- Shades a finned heat sink on top of a mower's camera housing. The sink sheds about 5 W, and air must still pass along its fins.
- Datum: midway between two rubber sockets, on the housing's top, which climbs rearward at 5.5°.
- Sockets: 48 mm apart, 3.75 mm bore, from 1.5 to 6.5 mm above the top.
- Fin tips: 7 mm above the top. Fins run fore and aft.
- The housing's front is 40 mm ahead. Its sides are 53.4 mm from the middle.
- Two cameras look forward from the front face, just under the top edge.
- A third looks up and back from a hump 34 mm wide, which begins 12 mm behind the datum. Keep its view free.
- Twigs brush over it; it should come off by hand for cleaning.
- Full sun and rain, 40,000 a year.

Sun on an area of about 111 x 79 mm brings up to 9 W, more than the electronics give off, so a white roof is worth its place. White ASA keeps its colour outdoors.

The roof is 1.8 mm thick at its sides, follows the housing's slope and lies on the fin tips. Front and rear are open, so the fins form channels and warm air leaves uphill. A notch from the rear edge goes round the hump and leaves the third camera free. The front edge stays above the forward cameras' window.

Two 4 mm pegs push 4.5 mm deep into the rubber sockets. They hold without screws, don't rattle, and pull out by hand. A flap on each side reaches down over the housing's edge, about 1.6 mm clear of it. The middle of the roof, about 73 mm wide, is raised by 1 mm on top only, so it is 2.8 mm thick there. All walls have draft, so the mould needs no slides.

CAD program (FreeCAD, mm):

```python
"""Camera hood, placed as on the mower: x points left, -y forward, z up. The brief's datum lies at (0, -378, 288.8)."""

import math

import FreeCAD as App
import Part
from FreeCAD import Vector

CONSOLE = (55.5, -293, -49)
CAMERA_FRONT = -418
CAMERA_TOP = (285, 297)
HOOD_PEGS = (24, -378)


def tan(degrees):
    return math.tan(math.radians(degrees))


def both(half):
    """Points on one side, and their mirror images across u = 0."""
    return [*half, *[(-p[0], *p[1:]) for p in half[::-1] if p[0]]]


def rect(u0, u1, v0, v1):
    return [(u0, v0), (u1, v0), (u1, v1), (u0, v1)]


def outline(points, z=0, inset=0):
    """A wire through convex, counterclockwise corners (x, y) or (x, y, radius) at z, with every side moved in by inset."""
    corners = [Vector(p[0], p[1], z) for p in points]
    edges, ends = [], []
    for k, p in enumerate(corners):
        a = (p - corners[k - 1]).normalize()
        b = (corners[(k + 1) % len(corners)] - p).normalize()
        left = Vector(-a.y - b.y, a.x + b.x, 0) / (1 + a.dot(b))
        p = p + left * inset
        r = max(points[k][2] - inset, 0.3) if len(points[k]) > 2 else 0
        run = r * a.cross(b).z / (1 + a.dot(b))
        middle = p + (left - left / left.Length) * r if r else None
        ends.append((p - a * run, middle, p + b * run))
    for (start, middle, end), after in zip(ends, ends[1:] + ends[:1]):
        if middle is not None:
            edges.append(Part.Arc(start, middle, end).toShape())
        edges.append(Part.makeLine(end, after[0]))
    return Part.Wire(edges)


def prism(points, z0, z1, draft, inset=0):
    """A loft from the outline at z0 to the outline drawn in by the draft at z1."""
    wires = [outline(points, z0, inset), outline(points, z1, inset + abs(z1 - z0) * tan(draft))]
    return Part.makeLoft(wires, True, True)


def post(x, y, d, z0, z1, draft=0.6):
    """A boss: d across at z0, drawn in toward z1."""
    height = abs(z1 - z0)
    axis = Vector(0, 0, math.copysign(1, z1 - z0))
    return Part.makeCone(d / 2, d / 2 - height * tan(draft), height, Vector(x, y, z0), axis)


def paired(*shapes):
    """The shapes of the left side, and their mirror images on the right."""
    return [*shapes, *[s.mirror(Vector(0, 0, 0), Vector(1, 0, 0)) for s in shapes]]


def under(line, half=300):
    """All that lies under a line of (y, z)."""
    points = [(line[0][0], -50), *line, (line[-1][0], -50), (line[0][0], -50)]
    profile = Part.makePolygon([Vector(-half, y, z) for y, z in points])
    return Part.Face(profile).extrude(Vector(2 * half, 0, 0))


def level_of(line, y):
    """The height of a line of (y, z) at y."""
    a, b = next((a, b) for a, b in zip(line, line[1:]) if y <= b[0] or b is line[-1])
    return a[1] + (b[1] - a[1]) * (y - a[0]) / (b[0] - a[0])


def camera_line(lift=0):
    slope = (CAMERA_TOP[1] - CAMERA_TOP[0]) / (CONSOLE[1] - CAMERA_FRONT)
    return [(y, CAMERA_TOP[0] + lift + (y - CAMERA_FRONT) * slope) for y in (-440, -280)]


def camera_top(y):
    return round(level_of(camera_line(), y), 1)


wall, lift, rise, (px, py) = 1.8, 7, 1, HOOD_PEGS
plan = both([(55.5, -417, 3), (56.5, -338, 2)])
(y0, z0), (y1, z1) = camera_line(lift + wall)
section = [Vector(x, y0, z) for x, z in both([(43, z0 - 2.6), (34, z0 + rise)])]
crown = Part.Face(Part.makePolygon(section + section[:1])).extrude(Vector(0, y1 - y0, z1 - z0))  # the raised middle

hood = prism(plan, 270, 315, 2, -1).common(under(camera_line(lift + wall)))
top = max(hood.Faces, key=lambda f: f.CenterOfMass.z)
hood = hood.makeFillet(1.4, [e for e in top.Edges if abs(e.CenterOfMass.x) > 40])
hood = hood.fuse(crown.common(prism(plan, 270, 315, 2, -1))).removeSplitter()
hood = hood.cut(prism(rect(-55.3, 55.3, -430, -330), 269, 315, 1.5).common(under(camera_line(lift))))
hood = hood.cut(under([(-425, 297), (-415, 291), (-396, 276), (-369, 276), (-367, 287), (-340, 295), (-330, 298)]))
hood = hood.cut(prism(both([(17, -368, 6), (26, -335)]), 285, 315, -2))  # round the rear camera
hood = hood.multiFuse(paired(post(px, py, 4, camera_top(py) + lift + 1, camera_top(py) + 2))).removeSplitter()

result = hood
Part.show(result)
```
